Exhaust at up to 700 °C swirls behind a turbocharger's turbine wheel, and the oil-filled bearing housing lies just beyond. Something must stand between them. Heights are from the bearing housing's flange face, toward the wheel.

- It is held at its edge between that flange and the turbine housing, in a 100 mm bore; the gap left for it is 0.8 mm, and the bolts draw the flange down onto the sheet.
- Above the edge, the turbine housing narrows to an 89 mm bore, with a 1.5 mm chamfer at 45° round its mouth.
- Bearing housing nose: 82 mm across up to 7.5 mm, then a cone to 34 mm across at 22.5 mm.
- Turbine wheel: 86 mm across, flat back at 26 mm. Its 20 mm boss passes through and flares to 25 mm at the wheel's back.
- Nothing may touch the wheel, which turns at 85,000 rpm.
- 20,000 a year.

A thin cup does this best: little metal to conduct heat, and still air behind it. I draw it from 0.8 mm 304 stainless, which resists scaling at this heat, then trim the rim and pierce the middle.

The top stands 25 mm high, 1 mm short of the wheel and 1.7 mm clear of the housing's nose. The wall is 88 mm outside, so it has 0.5 mm all round in the 89 mm bore and over 2 mm to the nose. Air therefore separates shield and housing everywhere but at the rim.

The rim is 99.2 mm across and is simply pinched, so it needs no fasteners. The 26 mm hole clears the boss by 2.5 mm at the sheet's upper face, where the flare has only begun. Inside bend radii are 3 mm at the top and 1.8 mm at the foot. That is ample for a plain bend but too tight for the draw: from a blank of about 135 mm, the sheet wants some 5 mm at both to run in without tearing. So I draw the cup with 5 mm radii and strike them down to size in a second stroke, before trimming.

The part in FreeCAD (millimetres):

```python
"""Heat shield. The bearing housing's flange face is at Z = -124 (SHIELD_Z), and the wheel lies toward +Z."""

import math

import FreeCAD as App
import Part
from FreeCAD import Vector

T_BACK = -130
T_PILOT_D = 100
T_FLANGE_T = 6
THIN = 0.8  # sheet thickness
TURBINE_D = 86
TURBINE_Z = -98
SHIELD_Z = T_BACK + T_FLANGE_T

wall_r = TURBINE_D / 2 + 0.2
rim_r = T_PILOT_D / 2 - 0.4
top_z = TURBINE_Z - 1 - THIN
top_bend = 3  # inside radius
foot_bend = 2.6  # outside radius


def line(start, end):
    return Part.LineSegment(Vector(start[0], 0, start[1]), Vector(end[0], 0, end[1])).toShape()


def bend(center, radius, start_angle, end_angle):
    points = [
        Vector(
            center[0] + radius * math.cos(math.radians(a)),
            0,
            center[1] + radius * math.sin(math.radians(a)),
        )
        for a in (start_angle, (start_angle + end_angle) / 2, end_angle)
    ]
    return Part.Arc(*points).toShape()


top_center = (wall_r - top_bend, top_z - top_bend)
foot_center = (wall_r + foot_bend, SHIELD_Z + foot_bend)

profile = Part.Wire([
    # inner side, from the bore to the rim
    line((13, top_z), (wall_r - top_bend, top_z)),
    bend(top_center, top_bend, 90, 0),
    line((wall_r, top_z - top_bend), (wall_r, SHIELD_Z + foot_bend)),
    bend(foot_center, foot_bend, 180, 270),
    line((wall_r + foot_bend, SHIELD_Z), (rim_r, SHIELD_Z)),
    # outer side, back to the bore
    line((rim_r, SHIELD_Z), (rim_r, SHIELD_Z + THIN)),
    line((rim_r, SHIELD_Z + THIN), (wall_r + foot_bend, SHIELD_Z + THIN)),
    bend(foot_center, foot_bend - THIN, 270, 180),
    line((wall_r + THIN, SHIELD_Z + foot_bend), (wall_r + THIN, top_z - top_bend)),
    bend(top_center, top_bend + THIN, 0, 90),
    line((wall_r - top_bend, top_z + THIN), (13, top_z + THIN)),
    line((13, top_z + THIN), (13, top_z)),
])

result = Part.Face(profile).revolve(Vector(0, 0, 0), Vector(0, 0, 1), 360)
Part.show(result)
```
